A battery is a stack of cell holders on an M5 tie rod, inside a tube of 73 mm bore. Design the insulating plate that closes the stack; the same plate must fit either end. Angles and sizes count from the rod's axis.

- One end of the stack has two pegs 2.5 mm long, at y = 8 (5 mm diameter) and y = −8 (3.5 mm). It also has two ribs on the x axis, from radius 14 to 28, 1.2 mm wide and 1.5 mm high. The other end has only sockets.
- The plate lies flat on the holder's hub. A nut, or a flat ring of 44 mm outside diameter, presses on its other side.
- Two power leads of 5 mm pass at y = ±26.5.
- Seven sense leads of 1 mm pass the end with pegs at radius 35: one on the x axis, and three side by side, 1.5 mm apart, at 60° to each side of it.
- Live copper lies directly beneath. At the end with pegs it keeps 3 mm clear of the x axis on both sides, and four spare tabs, 9 mm wide, reach out to radius 33.5 at 60° to that axis; at the other end it is a full ring, from radius 16 to 31.
- 80 a year.

Everything that meets this plate can be cleared by cutting straight through it, so it is a flat profile, laser-cut from 3 mm acetal. Acetal insulates, and at the end with pegs the plate is ready to use as cut.

The thickness follows from the pegs: at 2.5 mm long they end 0.5 mm below the outer face, and the ring beyond still sits flat. Their holes are 5.3 and 3.8 mm. Because they differ, the plate can't go on half a turn out. Turned over it fits as well, which does no harm, as its profile is the same from both faces. Two slots, 15 × 4 mm, clear the ribs.

The disc is 72.4 mm across, 0.3 mm clear of the tube all round. The rod and both power leads pass through 5.5 mm holes. Six round notches of 4 mm radius in the rim let the sense leads by without pinching them against the tube; three are in use, and the other three take their place if the plate is turned over.

At the end that has no pegs, the same openings stay empty, and there the plate alone fails to insulate: each slot lays 12.5 × 4 mm of the live copper ring bare, and each lead hole a spot of 5.5 mm. A scrap of metal could join the ring to the nut and the rod. So before it is fitted at that end, the plate gets a self-adhesive fish-paper disc on its outer face, 64 mm across and 0.3 mm thick, with a 14 mm hole that leaves the nut its seat. The disc closes both slots and both lead holes. Glue holds poorly on smooth acetal, so that face is first roughened with abrasive paper and wiped with alcohol.

At the end with pegs, four of the notches lay copper bare too: they cut in to radius 32.2, and the spare tabs reach out to 33.5, which is 3 mm from the aluminium tube. A scrap of metal could join a tab to the tube. The designer of the copper is asked to have these four tabs cut off at radius 31 before the stack is built; the copper then ends 1.2 mm short of the notches.

The model, in FreeCAD, draws the plate alone, without the fish-paper disc:

```python
"""Stack plate. At the end without pegs, a fish-paper disc closes its slots and lead holes."""

import FreeCAD as App
import Part
from FreeCAD import Vector

CLEAR = {2: 2.4, 3: 3.4, 4: 4.5, 5: 5.5, 6: 6.6, 8: 8.5, 10: 10.2}
CELL_R = 23.5
CELLS = 6
HOLDER_D = 72.4
STACK_END_T = 3
PEGS = {8: 5, -8: 3.5}
PEG_PLAY = 0.3
RIB_R0 = 14
RIB_R1 = 28
RIB_GROOVE = 4


def ring(radius, count, start=0, z=0):
    places = []
    for k in range(count):
        turn = App.Rotation(Vector(0, 0, 1), start + 360 * k / count)
        places.append(App.Placement(turn.multVec(Vector(radius, 0, z)), turn))
    return places


def drilled(points, diameter, depth):
    return [Part.makeCylinder(diameter / 2, depth, p - Vector(0, 0, depth)) for p in points]


def tier_sockets(depth, z):
    """Holes for the pegs and slots for the ribs, cut downward from z."""
    sockets = []
    for y, diameter in PEGS.items():
        sockets += drilled([Vector(0, y, z)], diameter + PEG_PLAY, depth)
    length = RIB_R1 - RIB_R0 + 1
    slot = Part.makeBox(length, RIB_GROOVE, depth, Vector(-length / 2, -RIB_GROOVE / 2, -depth))
    for place in ring((RIB_R0 + RIB_R1) / 2, 2, 0, z):
        sockets.append(slot.transformed(place.toMatrix()))
    return sockets


part = Part.makeCylinder(HOLDER_D / 2, STACK_END_T)
screws = [Vector(0, 0, STACK_END_T)] + [p.Base for p in ring(CELL_R + 3, 2, 90, STACK_END_T)]
cuts = drilled(screws, CLEAR[5], STACK_END_T)
# ways for the sense leads
cuts += drilled([p.Base for p in ring(HOLDER_D / 2, CELLS, 0, STACK_END_T)], 2 * 4, STACK_END_T)
cuts += tier_sockets(STACK_END_T, STACK_END_T)

result = part.cut(cuts).removeSplitter()
Part.show(result)
```
